A cleaning robot charges by driving onto a dock, whose sprung contacts press upward against its underside. This part is the robot's half of one such contact and carries 0.8 A at 19 V. Contacts may land up to 8 mm off centre in any direction and slide across as the robot arrives, thousands of times, on a floor that may be damp. The plastic floor that holds the part is 2 mm thick. It has two slots of 4.4 × 1.1 mm, centred 10.35 mm to either side of the part's middle, and a lead is soldered on inside. The face may stand at most 1 mm proud. Yearly need: 120,000.

A contact that may miss by 8 mm needs a flat at least 16 mm wide; the plate is 20 × 19.2 mm with rounded corners, so that it also suits a contact with some width. At this number it is blanked from 0.4 mm brass strip and formed on a multi-slide. Brass conducts and solders well, and nickel plating resists damp and rubbing.

Two tabs, 4 mm wide, rise from opposite edges and pass through the slots. They are folded inward over the 2 mm floor and grip it with nearly 3 mm of each tab, so there is no screw or glue. A folded tab also gives the lead a place to be soldered.

The bends have an inside radius of 0.4 mm, equal to the thickness. Only the plate's thickness stands proud, so it adds a step of just 0.4 mm for the dock's contact to ride over.

CAD program (build123d, mm):

```python
"""Charging pad. Its own z = 0 is the face that meets the dock. Its tabs go through the floor and are folded over inside."""

import math
from build123d import *

WALL = 2
DRAFT = 0.6
PAD_SIZE = 20
PAD_T = 0.4
PAD_TAB = (4, 3)


def outline(points, r=0):
    with BuildSketch() as sketch:
        add(Face(Wire.make_polygon(points)))
        if r:
            fillet(sketch.vertices(), r)
    return sketch.sketch


def box(x0, x1, y0, y1, r=0):
    return outline([(x0, y0), (x1, y0), (x1, y1), (x0, y1)], r)


def prism(sketch, start, end, draft=DRAFT):
    """An extrusion that has the sketch's size at z = start and narrows toward z = end."""
    with BuildPart() as part:
        extrude(sketch, abs(end - start), dir=(0, 0, 1), taper=draft)
    return Pos(0, 0, start) * (part.part if end > start else part.part.mirror(Plane.XY))


def pad(sketch, start, end, draft=DRAFT):
    add(prism(sketch, start, end, draft))


folded = True

half, (width, fold) = PAD_SIZE / 2, PAD_TAB
straight = WALL + 0.75 * math.pi * PAD_T + fold - PAD_T  # the tabs' height before they are folded
inside = WALL if folded else 2 * straight
with BuildPart() as plate:
    with BuildSketch(Plane.YZ):
        add(box(-half - PAD_T, half + PAD_T, 0, inside + 2 * PAD_T, 2 * PAD_T))
        add(box(-half, half, PAD_T, inside + PAD_T, PAD_T), mode=Mode.SUBTRACT)
        add(box(fold - half, half - fold, WALL, 20) if folded else box(-20, 20, straight, 20), mode=Mode.SUBTRACT)
    extrude(amount=width / 2, both=True)
    pad(box(-half, half, PAD_T - half, half - PAD_T, 2), 0, PAD_T, 0)

result = plate.part
```
